This is the left half of the fuselage pod of a 1,800 mm survey airplane; it gives the pod its outer shape and holds an inner frame whose side lies 46 mm from the centre plane. Measured aft from the wing's leading edge and up from the belly, it meets the nose at -95 mm on an oval 139 mm wide and 146 mm high, and the wing's root rib 124.5 mm out. A 14 mm tube crosses at (92, 147.5), an 8 mm tube at (155, 142), and a 28 mm boom socket lies at height 119 from 182 to 372 mm, bringing in 22 N m of bending and 45 N of shear at its rear end. The payload enters from below between 31 and 183 mm, in a bay 81 mm wide over both halves. It lands on grass, must be light, and 3,000 are needed a year.

A large, light shape with many rooms suits moulded foam, and 3,000 a year pays for the mould. Splitting the pod at its centre plane lets the rooms for battery, payload, boom and lids open sideways, with 1.5° of draft on the main ones.

The inner frame carries the heavy items, so the foam need only hold shape and spread load. Beside the frame, a further pocket reaches 55 mm from the centre and leaves a side wall of about 10 to 15 mm at mid-height. It removes about 157 x 58 x 9 mm, or 12 g at 150 g/L.

Foam surrounds the boom socket only from 238 to 369 mm. If that bed alone took both bending and shear, the moment about its middle, 68.5 mm ahead of the socket's rear end, would be 22.1 + 45 x 0.0685 = 25.2 N m, and it would see about 6 x 25,200 / (28 x 131²) + 45 / (28 x 131) = 0.33 MPa.

Six tapered pegs, 5 mm long, locate the other half for gluing. A groove takes a 4 mm stiffening rod along the side. At the wing and nose joints the foam steps in to form tenons that fit inside the rib and the frame.

The part in build123d (millimetres):

```python
"""Left pod half."""

import functools
import math
from bisect import bisect
from itertools import accumulate
from build123d import *

GLUE, SLIP = 0.1, 0.2  # bond line; play on the diameter of what slides in
DRAFT, PIN_DRAFT, FOAM_DRAFT = 1, 0.6, 1.5
PLY = 3
EDGE = 2.8  # thickness of every trailing edge
JOINT_X, RIB_WIDTH, RIB_WEB, RIB_SKIRT = 124.5, 12.5, 1.6, 1.5
ROOT = (JOINT_X + RIB_WIDTH, 0, 262, 140, 126.5, 10.5, 35)
SPAR_Y = 92
SPAR_Z = 147.5
SPAR_D = 14
REAR_TUBE_Y = 155
REAR_TUBE_Z = 142
REAR_TUBE_D = 8
PLUG_Y = 118
PLUG_Z = 145
PLUG_SIZE = (22, 8)
WING_HOOK_Y = 203
POD = [(-90, 149.5, 24, 35, 149, 69.6, 148, 88, 69.6, 3, 37, 36), (-57, 154, 23, 44, 153, 74, 150.5, 106, 70, 1, 44, 32),
       (-24, 158.5, 23, 52, 157.3, 89, 150, 124, 69.5, 0, 49, 28), (0, 162, 25, 62, 160, 113, 147.5, 133.5, 69, 0, 52, 26),
       (9, 163.3, 25, 67, 161.5, 126, 150.5, 132, 68.7, 0.2, 53, 25), (20, 164.7, 25, 72, 163, 135, 155, 130.5, 68.3, 0.5, 54, 25),
       (45, 167.5, 25, 75, 165.5, 141, 162, 129, 67.3, 1.5, 55, 23), (85, 170, 22, 70, 167, 142, 165.5, 128.5, 65, 4, 56, 21),
       (130, 171, 15, 55, 164, 142, 161, 127.5, 61, 9, 55, 18), (180, 169.5, 12, 40, 157, 140, 151, 127.5, 55, 18, 52, 16),
       (225, 164.5, 10, 34, 148, 137, 138, 127, 47, 30, 46, 14), (252, 160, 10, 30, 142, 130, 129.5, 126.5, 42.5, 39, 41, 13),
       (262, 158, 10, 29, 139.5, 112, 128, 125, 40.5, 43, 40, 12), (270, 157, 10, 28, 138.5, 86, 128, 124.3, 39, 46, 39, 12),
       (287, 153.5, 9, 25, 138, 62, 127.5, 123.3, 35, 52, 36, 11), (312, 149, 9, 21, 137.5, 43, 127.5, 122, 30, 62, 31, 9),
       (346, 142, 8, 17, 136, 27, 128, 118, 22, 77, 24, 7), (369, 137, 6, 12, 134.5, 17.5, 130, 112, 16.8, 87, 18, 5)]
FRAME_X = 46  # outer face of the plywood side plates
FORMER_Y, REAR_FORMER_Y = 28, 183  # front faces of the two walls of the payload bay
PAYLOAD_BAY = (FORMER_Y + PLY, REAR_FORMER_Y)
BAY = (FRAME_X + GLUE, 4, [(-104, 25), (30, 25), (116, 33), (196, 82), (196, 142), (171, 146), (171, 185), (39, 185),
                           (39, 147), (20, 146), (-5, 138), (-104, 134)])
BILGE = (32, 6, [(-80, 15), (60, 14), (60, 90), (-80, 90)])
SIDE_POCKET = (55, 10, [(-72, 52), (85, 56), (85, 112), (-72, 112)])
REAR_BAY = (36, 8, [(170, 42), (238, 68), (238, 140), (170, 144)])
AIR_OUTLET = (9, 2, [(200, 15), (216, 15), (208, 70), (192, 70)])
ROOT_POCKETS = [(100, 4, [(24, 133), (80, 131), (80, 151), (42, 151), (24, 146)]), (100, 4, [(104, 131), (146, 131), (146, 148), (104, 152)]),
                (100, 3, [(164, 130), (205, 130), (205, 141), (164, 146)])]
POD_KEYS = [(-72, 143), (-50, 7.5), (12, 7), (228, 47), (320, 85), (207, 153)]
KEY_D, KEY_LENGTH = 7, 5
STIFFENER_D, STIFFENER_Y, STIFFENER_Z = 4, (-82, 178), 123
HATCH = (68, 31, 180, 24, 158.5, 151.5)
SMALL_COVER = (20.5, -49, 1, 6, 150, 157.5)
LID_PLAY = 0.3
CATCH, HATCH_TONGUE = (1, 12), (2.5, 30)  # reach, width
MAGNET_D, MAGNET_THICK, MAGNET_AT = 8, 3, (57, 55, 157.7)
GPS_Y = -27
GPS_Z = 143
NOSE_Y = -95
BAND = 5
BAND_TAB_Z = (47, 86)
RING = (NOSE_Y, 69.6, 3, 149.3, 78, 3.6, 5)
NOSE_PEGS = [(56, 34), (58, 122)]
PEG_D = 4
PEG_LENGTH = 11
RETAINER, RETAINER_WASHER = (46.5, 58.9), (9, 0.8)  # the screws that keep the camera plate in
BOOM_D = 25
BOOM_Z = 119
POD_SOCKET_Y = 372
POD_SOCKET = (190, [120], [45, 85])
SOCKET_WALL = 1.5
SOCKET_BOSS = (8, 17.5)
SOCKET_FLANGE = (17.5, 28)
HOOK_WIDTH = 8
HOOK_LENGTH = 29
HOOK_ARM = (-6.2, -3.6)
HOOK_BASE = (-11.6, -9.6)
TRAY_WIDTH = 80
PAYLOAD_Y = sum(PAYLOAD_BAY) / 2


def slope(degrees):
    return math.tan(math.radians(degrees))


def facing(origin, normal, x_dir=None):
    return Plane(origin, x_dir=x_dir or ((0, 1, 0) if normal[0] else (1, 0, 0)), z_dir=normal)


def slab(x=(-1000, 1000), y=(-1000, 1100), z=(-400, 400)):
    return Solid.make_box(x[1] - x[0], y[1] - y[0], z[1] - z[0], Plane((x[0], y[0], z[0])))


def prism(plane, points, depth, draft=DRAFT, radius=0):
    """An outline on the plane, drawn along its normal and narrowing by the draft."""
    corners = [Vector(p) for p in points]
    if sum(a.cross(b).Z for a, b in zip(corners, corners[1:] + corners[:1])) < 0:
        corners.reverse()
    sides = [(b - a).normalized() for a, b in zip(corners, corners[1:] + corners[:1])]
    outlines = []
    for z in (0, depth):
        inset, edges, ends = z * slope(draft), [], []
        for corner, before, after in zip(corners, sides[-1:] + sides, sides):
            turn = math.atan2(before.cross(after).Z, before.dot(after))
            inward = Vector(0, 0, 1).cross(before + after).normalized()
            tip = corner + inward * (inset / math.cos(turn / 2)) + Vector(0, 0, z)
            r = radius and math.copysign(radius, turn) - inset
            run = r * math.tan(turn / 2)
            ends.append((tip - before * run, tip + inward * r * (1 / math.cos(turn / 2) - 1), tip + after * run))
        for arc, following in zip(ends, ends[1:] + ends[:1]):
            if radius:
                edges.append(Edge.make_three_point_arc(*arc))
            edges.append(Edge.make_line(arc[2], following[0]))
        outlines.append(Wire(edges))
    return Solid.make_loft(outlines, ruled=True).moved(plane.location)


def pocket(plane, width, length, depth, draft=DRAFT, radius=0):
    """A drafted block from the plane, width by length at its far end; round if the radius is half the width."""
    more = depth * slope(draft)
    if 2 * radius >= max(width, length):
        return Solid.make_cone(radius + more, radius, depth, plane) if draft else Solid.make_cylinder(radius, depth, plane)
    a, b = width / 2 + more, length / 2 + more
    return prism(plane, [(-a, -b), (a, -b), (a, b), (-a, b)], depth, draft, radius and radius + more)


def pin(plane, d, depth, draft=PIN_DRAFT):
    return pocket(plane, d, d, depth, draft, d / 2)


def even(rows, count):
    """Rows at even steps, on curves that pass through the given ones and never overshoot them."""
    steps = [max(abs(v - u) for u, v in zip(a, b)) for a, b in zip(rows, rows[1:])]
    rates = [[(v - u) / h for u, v in zip(a, b)] for a, b, h in zip(rows, rows[1:], steps)]
    middle = [[2 * p * q / (p + q) if p * q > 0 else 0 for p, q in zip(a, b)] for a, b in zip(rates, rates[1:])]
    slopes, out = [rates[0], *middle, rates[-1]], []
    for i in range(count):
        s, k = i * sum(steps) / (count - 1), 0
        while k < len(steps) - 1 and s > steps[k]:
            s, k = s - steps[k], k + 1
        t, h = s / steps[k], steps[k]
        out.append([(1 + 2 * t) * (1 - t) ** 2 * a + t * (1 - t) ** 2 * h * p + t * t * (3 - 2 * t) * b + t * t * (t - 1) * h * q
                    for a, b, p, q in zip(rows[k], rows[k + 1], slopes[k], slopes[k + 1])])
    return out


def skin_z(row, y, side):
    """Height of an aerofoil's upper (1) or lower (-1) skin: a NACA four-digit section with a blunt trailing edge."""
    _, lead, trail, z_lead, z_trail, camber, thick = row
    f = min(max((y - lead) / (trail - lead), 0), 1)
    arch = camber * (1 - ((f - 0.4) / (0.4 if f < 0.4 else 0.6)) ** 2)
    half = 5 * thick * (0.2969 * f ** 0.5 - 0.126 * f - 0.3516 * f ** 2 + 0.2843 * f ** 3 - 0.1036 * f ** 4) + EDGE / 2 * f
    return z_lead + (z_trail - z_lead) * f + arch + side * half


def skin_angle(row, y, side):
    return math.degrees(math.atan((skin_z(row, y + 5, side) - skin_z(row, y - 5, side)) / 10))


def aerofoil(row, x=None, inset=0, short=0):
    """The section's outline at x, drawn in by inset and ending short of the trailing edge."""
    x, lead, trail = row[0] if x is None else x, row[1], row[2]
    inner = (x, lead + inset, *row[2:])
    points = []
    for k in range(-14, 15):
        y, side = inner[1] + (trail - short - inner[1]) * (k / 14) ** 2, 1 if k < 0 else -1
        steep = (skin_z(row, y + 0.01, side) - skin_z(row, y, side)) / 0.01 if inset else 0
        half = (skin_z(row, y, 1) - skin_z(row, y, -1)) / 2
        room = max(half - inset * math.hypot(1, steep), 0.5 * (skin_z(inner, y, 1) - skin_z(inner, y, -1)) / 2 * (y < lead + 10))
        points.append(Vector(x, y, skin_z(row, y, 0) + side * room * (k != 0)))
    return Wire([Edge.make_spline(points, parameters=list(range(29))), Edge.make_line(points[-1], points[0])])


def oval(row, y=None, inset=0, half=False):
    """A section across y, from an ellipse (fullness 2) to nearly square (5); half: its left side only."""
    y, wide, mid = row[0] if y is None else y, row[1] - inset, row[4]
    fine = []
    for k in range(401):
        high, n = (row[2] + inset - mid, row[5]) if k < 200 else (row[3] - inset - mid, row[6])
        turn = k * math.pi / 400
        fine.append(Vector(wide * math.sin(turn) ** (2 / n) * (k < 400), y, mid + high * abs(math.cos(turn)) ** (2 / n)))
    run = [0, *accumulate((b - a).length for a, b in zip(fine, fine[1:]))]
    spots = [(bisect(run, s := run[-1] * k / 20) - 1, s) for k in range(1, 20)]
    side = [fine[0], *(fine[i] + (fine[i + 1] - fine[i]) * ((s - run[i]) / (run[i + 1] - run[i])) for i, s in spots), fine[-1]]
    if half:
        return Wire([Edge.make_spline(side, parameters=list(range(21))), Edge.make_line(side[-1], side[0])])
    ring = side + [Vector(-p.X, y, p.Z) for p in side[-2:0:-1]]
    return Wire([Edge.make_spline(ring, periodic=True, parameters=list(range(41)))])


def sleeve(*wires):
    return Solid.make_loft(wires, ruled=True)


WING_JOINT = Pos(JOINT_X, 0, 0)
NOSE_HOOK = facing((RING[1], NOSE_Y, sum(BAND_TAB_Z) / 2), (1, 0, 0), (0, -1, 0)).location


class Root:
    """A plug-in joint: its aerofoil, its hook, and its ports as y, z, size across, size high, boss length."""

    def __init__(self, row, hook_y, short, ports):
        self.row, self.short, self.ports = row, short, ports
        self.hook = Pos(0, hook_y, skin_z(row, hook_y, 1)) * Rot(skin_angle(row, hook_y, 1), 0, 0)


WING_ROOT = Root(ROOT, WING_HOOK_Y, 5, [(SPAR_Y, SPAR_Z, SPAR_D, SPAR_D, 12), (PLUG_Y, PLUG_Z, *PLUG_SIZE, 6),
                                        (REAR_TUBE_Y, REAR_TUBE_Z, REAR_TUBE_D, REAR_TUBE_D, 12)])


def hook_pockets(carrier):
    """What a hook needs of the foam behind a rib or frame"""
    if not carrier:
        return [pocket(facing((-1, 0, -4.6), (1, 0, 0)), HOOK_WIDTH + 1, 8, 9.5)]
    low, high = HOOK_BASE[0] - 0.05, HOOK_ARM[1] + 0.2
    return [pocket(facing((-1, 0, (low + high) / 2), (1, 0, 0)), HOOK_WIDTH + 0.3, high - low, HOOK_LENGTH + 1.5, PIN_DRAFT),
            pocket(facing((-1, 0, -2), (1, 0, 0)), HOOK_WIDTH + 1.6, 5, RIB_WIDTH + 0.2)]


def port(y, z, across, high, start, end, more, draft=PIN_DRAFT):
    """A round or oblong prism along x from start to end, where it is larger than the port by more."""
    radius = (across + more) / 2 if across == high else 1 + more / 2
    return pocket(facing((start, y, z), (1 if end > start else -1, 0, 0)), across + more, high + more, abs(end - start), draft, radius)


def tenon(root):
    """The end of the foam, inside a rib's skirt"""
    short = 2.3 * root.short
    return sleeve(aerofoil(root.row, RIB_WEB + 2 * GLUE, RIB_SKIRT + 0.1, short + 0.3), aerofoil(root.row, RIB_WIDTH + 1, RIB_SKIRT - 0.1, short))


def root_pockets(root, carrier, depths):
    """Pockets in the foam for a rib's bosses, for what passes its ports, and for the hook"""
    tools = [port(y, z, a, h, 0, length + 0.4, 2 * RIB_SKIRT + 0.3, DRAFT) for y, z, a, h, length in root.ports]
    tools += [port(y, z, a, h, 1, depth, 2 * GLUE) for (y, z, a, h, _), depth in zip(root.ports, depths) if depth]
    return tools + [tool.moved(root.hook) for tool in hook_pockets(carrier)]


def ledge(lid):
    """The plane that a lid rests on, with its origin under the lid's front edge."""
    _, front, rear, _, z_front, z_rear = lid
    return Pos(0, front, z_front) * Rot(math.degrees(math.atan2(z_rear - z_front, rear - front)), 0, 0)


def lid_length(lid):
    return math.hypot(lid[2] - lid[1], lid[5] - lid[4])


def lid_prism(lid, more, draft):
    """An upright prism on a lid's outline. Its ends lean from the centre line, for the draft of the pod's halves."""
    half, front, rear, radius, *heights = lid
    half, front, rear, lean = half + more, front - more, rear + more, half * slope(DRAFT)
    outline = [(0, front), (half, front + lean), (half, rear - lean), (0, rear), (-half, rear - lean), (-half, front + lean)]
    return prism(Plane.XY.offset(min(heights) - 1), outline, 30, draft, radius + more)


def lid_recess(lid, catches):
    """A lid's recess in the left half of the pod, with a slot for each barb."""
    length, lift = lid_length(lid), Pos(lid[0], 0, -0.05) * Rot(0, -PIN_DRAFT, 0)
    recess = lid_prism(lid[:4] + (lid[4] - 2, lid[5] - 2), LID_PLAY, 0) & slab(x=(-lid[0] - 1, 5), z=(0, 60)).moved(ledge(lid) * lift)
    slots = [pocket(facing((-1, y, 0.8), (1, 0, 0)), 2 * reach + 1, 2.6, width / 2 + 2).moved(ledge(lid))
             for y, (reach, width) in zip((0, length), catches)]
    return [recess, *slots]


def pod_section(y, crown, spine, flank_x, flank_z, edge, up, low, side, keel, bilge, flat):
    """Half a section: from the crown out to the edge of the wing fillet, back under it, and round the bilge to the keel."""
    over, rim, drop = edge - side, up - low, min(26, 0.35 * (low - keel))
    nose, lift = min(0.8 * rim, 0.25 * edge), 0.02 * over
    poles = [(0, crown), (spine, crown - 0.02 * spine), (flank_x, flank_z), (edge - nose, up), (edge, up - 0.25 * rim),
             (edge, low + 0.2 * rim), (edge - min(nose, 0.3 * over), low), (side + min(22, 0.4 * over), low - 0.1 * drop - lift),
             (side, low - 0.3 * drop - lift), (side, low - drop), (side, keel + bilge), (0.6 * side + 0.4 * flat, keel + 0.2 * bilge),
             (flat, keel + 0.02 * flat), (0, keel)]
    poles = [Vector(x, y, z) for x, z in poles]
    return Wire([Edge.make_bspline(poles, [0, 0, 0, *range(12), 11, 11, 11], 3), Edge.make_line(poles[-1], poles[0])])


@functools.cache
def pod_skin():
    return Solid.make_loft([pod_section(*row) for row in even(POD, 60)]) & slab(x=(-10, JOINT_X - RIB_WIDTH))


def room(depth, radius, outline):
    return prism(Plane.YZ.offset(-1), outline, depth + 1, FOAM_DRAFT, radius)


def keys(places, pegs):
    """Pegs on the left half, sockets in the right one"""
    if pegs:
        return [pin(facing((1, y, z), (-1, 0, 0)), KEY_D - 1, KEY_LENGTH + 1, 5) for y, z in places]
    return [pin(facing((-1, y, z), (1, 0, 0)), KEY_D - 0.8, KEY_LENGTH + 1.5, 5) for y, z in places]


def socket_place(mouth_y, toward):
    return Pos(0, mouth_y, BOOM_Z) * Rot(0, 0, 0 if toward > 0 else 180)


def socket_seat(socket, place, beyond):
    """The bed of a boom socket in the foam, with a well over each screw"""
    (length, screws, rings), radius = socket, BOOM_D / 2 + SOCKET_WALL + 0.2
    tools = [Solid.make_cylinder(radius, length + beyond, facing((0, 0, 0), (0, 1, 0))),
             slab((-SOCKET_FLANGE[0] - 0.3, SOCKET_FLANGE[0] + 0.3), (SOCKET_FLANGE[1] - 0.3, length + 0.3), (-SOCKET_WALL - 0.2, SOCKET_WALL + 0.2))]
    tools += [Solid.make_cylinder(radius + 1.6, 2.1, facing((0, y - 1.05, 0), (0, 1, 0))) for y in rings]
    for y in screws:
        tools += [Solid.make_cylinder(SOCKET_BOSS[0] / 2 + 0.5, 2 * SOCKET_BOSS[1] + 0.4, Plane((0, y, -SOCKET_BOSS[1] - 0.2))),
                  Solid.make_cylinder(3.2, 55, Plane((0, y, 0)))]
    return [tool.moved(place) for tool in tools]


@functools.cache
def pod_rooms():
    """All that is open to the centre plane."""
    gps = [(GPS_Y - 13.5, GPS_Z), (GPS_Y + 12, GPS_Z), (GPS_Y + 12, 125), (GPS_Y + 22, 125), (GPS_Y + 22, 175), (GPS_Y - 13.5, 175)]
    groove = pocket(facing((FRAME_X - 2, sum(STIFFENER_Y) / 2, STIFFENER_Z), (1, 0, 0)),
                    STIFFENER_Y[1] - STIFFENER_Y[0] + 1, STIFFENER_D + GLUE, STIFFENER_D + 2 + 2 * GLUE)
    over_tube = pocket(facing((FRAME_X - 2, SPAR_Y, SPAR_Z + SPAR_D / 2 + 2), (1, 0, 0)), SPAR_D - 2, 12, HATCH[0] - FRAME_X + 2)
    x, y, z = MAGNET_AT
    magnet = pocket(facing((FRAME_X - 2, y, z - GLUE), (1, 0, 0)), MAGNET_D + SLIP, 2 * MAGNET_THICK, x + MAGNET_D / 2 - FRAME_X + 2.1, PIN_DRAFT)
    belly = pocket(facing((-1, PAYLOAD_Y, 45), (1, 0, 0)), PAYLOAD_BAY[1] - PAYLOAD_BAY[0], 110, TRAY_WIDTH / 2 + 1.5, PIN_DRAFT)
    return [*(room(*r) for r in (BAY, BILGE, SIDE_POCKET, REAR_BAY, AIR_OUTLET, *ROOT_POCKETS)), belly,
            prism(Plane.YZ.offset(-1), gps, 14.5, PIN_DRAFT), groove, over_tube, magnet,
            *lid_recess(HATCH, (CATCH, HATCH_TONGUE)), *lid_recess(SMALL_COVER, (CATCH, CATCH)),
            *socket_seat(POD_SOCKET, socket_place(POD_SOCKET_Y, -1), 4)]


def pod_front_pockets():
    catch = [tool.moved(NOSE_HOOK * Rot(0, 0, 180)) for tool in hook_pockets(False)]
    pegs = [pin(facing((x, NOSE_Y, z), (0, 1, 0)), PEG_D + 1, PEG_LENGTH + 1) for x, z in NOSE_PEGS]
    return [*catch, *pegs, pin(facing((RETAINER[0], NOSE_Y, RETAINER[1]), (0, 1, 0)), RETAINER_WASHER[0] + 1, 4.5)]


@functools.cache
def pod_blank():
    inboard = JOINT_X - FRAME_X + 2
    with BuildPart() as pod:
        add(pod_skin())
        add(tenon(WING_ROOT).mirror(Plane.YZ).moved(WING_JOINT))
        add(sleeve(oval(RING, NOSE_Y + RIB_WEB + 2 * GLUE, RIB_SKIRT + 0.1, True), oval(RING, NOSE_Y + BAND + 1, RIB_SKIRT - 0.1, True)))
        for tool in pod_rooms():
            add(tool, mode=Mode.SUBTRACT)
        add([tool.mirror(Plane.YZ).moved(WING_JOINT) for tool in root_pockets(WING_ROOT, False, [inboard] * 3)], mode=Mode.SUBTRACT)
        add(pod_front_pockets(), mode=Mode.SUBTRACT)
    return pod.part


with BuildPart() as half:
    add(pod_blank())
    add(keys(POD_KEYS, True))

result = half.part
```
